- Wheel centre for a small indoor robot, between a metal drive coupling and a rubber tyre.
- Datum: the tyre's middle plane, outward positive.
- Coupling: a 12 mm hexagon enters from inside and stops at +4.5 mm. A 7 mm spigot goes on to +6.96 mm. An M4 screw tightens a 9 mm washer on the spigot's end, from outside. The wheel mustn't rattle.
- Tyre: two beads with a 57.1 mm bore, each from 20.5 to 23.5 mm off the datum. A rubber ring stands outside a radius of 31.4 mm beyond them. The beads must stretch on, and are then glued to their seats.
- A foam ring fills the tyre. Air shut in there mustn't change the tyre's diameter.
- Loads: 16.9 N of weight, 11.4 N sideways at 65 mm radius, 1.8 N·m of torque.
- The outside is on show and should look like a vehicle's wheel.
- 4,000 a year.

Tyre seats, drive socket and show face can all come from one shot, and 4,000 a year pays for the mould. I use ABS, which takes a metallised face. The cavity forms the front and the core the back; two slides form the tyre seats.

- **Seats:** the beads sit at 28.5 mm radius between low ribs and 31 mm lips. They stretch about 9% to pass the lips.
- **Vent:** a 2 mm hole through the barrel lets the tyre breathe.
- **Spokes:** six, about 6 mm wide, with hollow backs that keep the walls thin. The mould halves meet in the windows between them, so these need no slides.
- **Socket:** it needs draft, so it is 12.1 mm across at its floor and wider at its mouth. Twelve straight crush ribs measure 11.94 mm across and take up the play on the hexagon.
- **Hub floor:** 2.5 mm thick, 0.04 mm more than the spigot passes through, so the washer nips it lightly.

The wheel nuts are moulded on for looks.

The part in CadQuery (millimetres):

```python
"""Rim."""

from math import atan2, cos, degrees, dist, hypot, radians, tan
import cadquery as cq

TRACK = 237
LEAD_IN = 0.3
RAIL_T = 3
FRAME_W = 160
COUPLING_L = 38  # to the shoulder that the rim seats on
COUPLING_GAP = 8  # from the gearbox's face
HEX_AF = 12
SPIGOT_D = 7  # passes through the hub, so that the wheel screw tightens on brass and the ABS can't creep it loose
WHEEL_Z = TRACK / 2 - (FRAME_W / 2 - RAIL_T)  # from the gearbox's face
LIP_R = 31
RIM_FRONT = 26.5
RIM_BACK = -25.3
BARREL_R = 28.5
BARREL_BORE = (27, 26.2)  # radius at the back and under the spokes
TYRE_VENT = 2  # through the middle of the barrel, so that the glued tyre breathes
BEAD = (20.5, 23.5)  # inner and outer face of the tyre's bead
RIB = (30.3, 0.8)  # radius and width of the ribs that keep the beads apart
FACE_R = (28.5, 27.6, 26.4, 25.9, 25)  # lip, groove and inner ring of the face
GROOVE_Z = 24.6
RING_Z = (21.8, 25.2)
SPOKES = 6
SPOKE_W = 6.2
SPOKE_KNEE = 19.5  # radius at which a spoke turns down toward the hub
SPOKE_BACK_KNEE = 22.5
SPOKE_CHANNEL = (3, 2, 3.5)  # width, the wall left in front, and where it starts above the dish's floor
DISH_FOOT_R = 7.8
WINDOW_R = 11.3
HUB_R = 10.8
HUB_Z = (4.5, 7)
HUB_TUBE_R = 8.8
HUB_BACK = -9
HEX_FLOOR = COUPLING_GAP + COUPLING_L - WHEEL_Z
HEX_PLAY = 0.1  # at the socket's floor
HEX_GRIP = 0.06  # the crush ribs are this much tighter than the hexagon, so the wheel can't knock
CRUSH_RIB = (0.5, 4.8, 1.5)  # radius, pitch of the two on each flat, and length of their lead-in
WHEEL_HOLE = SPIGOT_D + 0.1
WINDOW_FILLET = 1.2
NUT_CIRCLE_R = 8.2  # six moulded wheel nuts
NUT = (3.4, 2.2)
NUT_POCKET_R = 2.7
MOULD_DRAFT = 1
MOULD_FILLET = 0.6


def across_corners(across_flats):
    """A hexagon's diameter over its corners."""
    return across_flats / cos(radians(30))


def turned(outline):
    """A section (radius, z), revolved about z."""
    return cq.Workplane("XZ").polyline(outline).close().revolve(360, (0, 0), (0, 1))


DISH_BACK = ((BARREL_BORE[1], RING_Z[0]), (SPOKE_BACK_KNEE, RING_Z[0]), (HUB_R, HUB_Z[0]))
DISH_DEPTH = RING_Z[1] - HUB_Z[1]
BORE_MOUTH = (BARREL_BORE[0], RIM_BACK + 0.5)
LIP_EDGE = (RIM_BACK + 0.8, RIM_FRONT - 0.8)
MOULD_SLOPE = tan(radians(MOULD_DRAFT))


def make_spoke_slabs(width):
    """Walls along the spokes that narrow toward the rim's face."""
    lean = (RING_Z[1] - HUB_Z[0]) * MOULD_SLOPE
    bottom, height = HUB_Z[0] - 1, RIM_FRONT - HUB_Z[0] + 2
    foot = width / 2 + lean
    top = foot - height * MOULD_SLOPE
    slab = (
        cq.Workplane("XZ")
        .polyline([(-foot, bottom), (foot, bottom), (top, bottom + height), (-top, bottom + height)])
        .close()
        .extrude(BARREL_R, both=True)
    )
    slabs = slab
    for k in range(1, SPOKES // 2):
        slabs = slabs.union(slab.rotate((0, 0, 0), (0, 0, 1), 360 * k / SPOKES))
    return slabs


def make_spoke_channels():
    """The hollow in the back of each spoke."""
    run, rise = SPOKE_KNEE - DISH_FOOT_R, DISH_DEPTH
    behind = DISH_FOOT_R + SPOKE_CHANNEL[1] * hypot(run, rise) / rise
    floor = [(behind + (z - HUB_Z[1]) * run / rise, z) for z in (HUB_Z[1] + SPOKE_CHANNEL[2], RING_Z[1] - SPOKE_CHANNEL[1])]
    channels = turned([*floor, (FACE_R[4] - 0.5, floor[1][1]), (FACE_R[4], HUB_Z[0]), (floor[0][0] - 0.2, HUB_Z[0] + 0.5)])
    return channels.intersect(make_spoke_slabs(SPOKE_CHANNEL[0]))


def make_hex_socket():
    """The room for the coupling's hexagon: drafted flats, each with two straight crush ribs."""
    radius, pitch, lead = CRUSH_RIB
    depth = HEX_FLOOR - HUB_BACK
    rib = turned([(0, HUB_BACK), (radius / 3, HUB_BACK), (radius, HUB_BACK + lead), (radius, HEX_FLOOR), (0, HEX_FLOOR)])
    socket = (
        cq.Workplane("XY", origin=(0, 0, HUB_BACK))
        .polygon(6, across_corners(HEX_AF + HEX_PLAY + 2 * depth * tan(radians(MOULD_DRAFT / 2))))
        .extrude(depth, taper=MOULD_DRAFT / 2)
    )
    for k in range(6):
        for y in (-pitch / 2, pitch / 2):
            placed = rib.translate(((HEX_AF - HEX_GRIP) / 2 + radius, y, 0))
            socket = socket.cut(placed.rotate((0, 0, 0), (0, 0, 1), 30 + 60 * k))
    return socket


def make_tyre_vent():
    """The hole through the barrel, along -x; it narrows toward the bore."""
    return (
        cq.Workplane("ZY", origin=(-BARREL_BORE[1], 0, 0))
        .circle(TYRE_VENT / 2)
        .extrude(LIP_R - BARREL_BORE[1], taper=-MOULD_DRAFT)
    )


def make_nut_cones(bottom_r, top_r, height, z):
    """A cone at each wheel nut, standing on z."""
    cone = cq.Solid.makeCone(bottom_r, top_r, height)
    return (
        cq.Workplane("XY", origin=(0, 0, z))
        .polarArray(NUT_CIRCLE_R, 90, 360, SPOKES)
        .eachpoint(lambda loc: cone.moved(loc), True)
    )


lip_in, groove_out, groove_in, ring_out, ring_in = FACE_R
rib_r, rib_w = RIB
seat = [  # from the middle outward: rib, bead seat and lip
    (BARREL_R, BEAD[0] - rib_w - 0.4), (rib_r, BEAD[0] - rib_w - 0.2), (rib_r, BEAD[0] - 0.2), (BARREL_R, BEAD[0]),
    (BARREL_R, BEAD[1]), (LIP_R, BEAD[1] + 0.2),
]
groove = [(groove_out, GROOVE_Z), (groove_in, GROOVE_Z)]
hub_root = (HUB_TUBE_R, HUB_Z[0])

# Barrel, face, dish and hub in one section
outline = [
    *seat, (LIP_R, LIP_EDGE[1]), (LIP_R - 0.3, RIM_FRONT - 0.3), (LIP_R - 0.8, RIM_FRONT), (lip_in, RIM_FRONT),
    *groove, (ring_out, RING_Z[1]), (WHEEL_HOLE / 2, RING_Z[1]),
    (WHEEL_HOLE / 2, HEX_FLOOR + LEAD_IN), (WHEEL_HOLE / 2 + LEAD_IN, HEX_FLOOR), (WHEEL_HOLE / 2 + LEAD_IN, HUB_BACK),
    (HUB_TUBE_R - (HUB_Z[0] - HUB_BACK) * MOULD_SLOPE, HUB_BACK), hub_root, *reversed(DISH_BACK),
    BORE_MOUTH, (BARREL_BORE[0] + 0.5, RIM_BACK), (LIP_R - 0.8, RIM_BACK),
    (LIP_R, LIP_EDGE[0]), *[(r, -z) for r, z in reversed(seat)],
]
roots = (*groove, hub_root, DISH_BACK[0], seat[0], (BARREL_R, -seat[0][1]))
section = (
    cq.Sketch()
    .polygon([*outline, outline[0]])
    .vertices()
    .filter(lambda v: any(dist(v.toTuple(), (*root, 0)) < 0.001 for root in roots))
    .fillet(MOULD_FILLET)
)
rim = cq.Workplane("XZ").placeSketch(section).revolve(360, (0, 0), (0, 1))

# The dish has a flat for each spoke; the washer lies on its floor
dish = (
    cq.Workplane("XY", origin=(0, 0, RING_Z[1]))
    .polygon(SPOKES, across_corners(2 * SPOKE_KNEE))
    .extrude(-DISH_DEPTH, taper=degrees(atan2(SPOKE_KNEE - DISH_FOOT_R, DISH_DEPTH)))
)
rim = rim.cut(dish)

# Windows between the spokes
windows = (
    turned([
        (WINDOW_R + 0.6, HUB_Z[0] - 0.5), (ring_in - 0.8, HUB_Z[0] - 0.5), (ring_in, RIM_FRONT), (WINDOW_R - 1, RIM_FRONT),
    ])
    .cut(make_spoke_slabs(SPOKE_W))
    .edges()
    .filter(lambda edge: edge.BoundingBox().zlen > DISH_DEPTH and edge.geomType() != "LINE")
    .fillet(WINDOW_FILLET)
)
rim = rim.cut(windows).cut(make_spoke_channels())

# Wheel nuts, each in its pocket
nuts = (
    cq.Workplane("XY", origin=(0, 0, HUB_Z[1]))
    .polarArray(NUT_CIRCLE_R, 90, 360, SPOKES)
    .polygon(6, across_corners(NUT[0]))
    .extrude(NUT[1], taper=2)
)
rim = (
    rim.cut(make_nut_cones(NUT_POCKET_R, NUT_POCKET_R + 0.3, 8, HUB_Z[1]))
    .union(nuts)
    .union(make_nut_cones(1, 0.8, 0.7, HUB_Z[1] + NUT[1]))
    .cut(make_hex_socket())
    .cut(make_tyre_vent())
)

result = rim
```
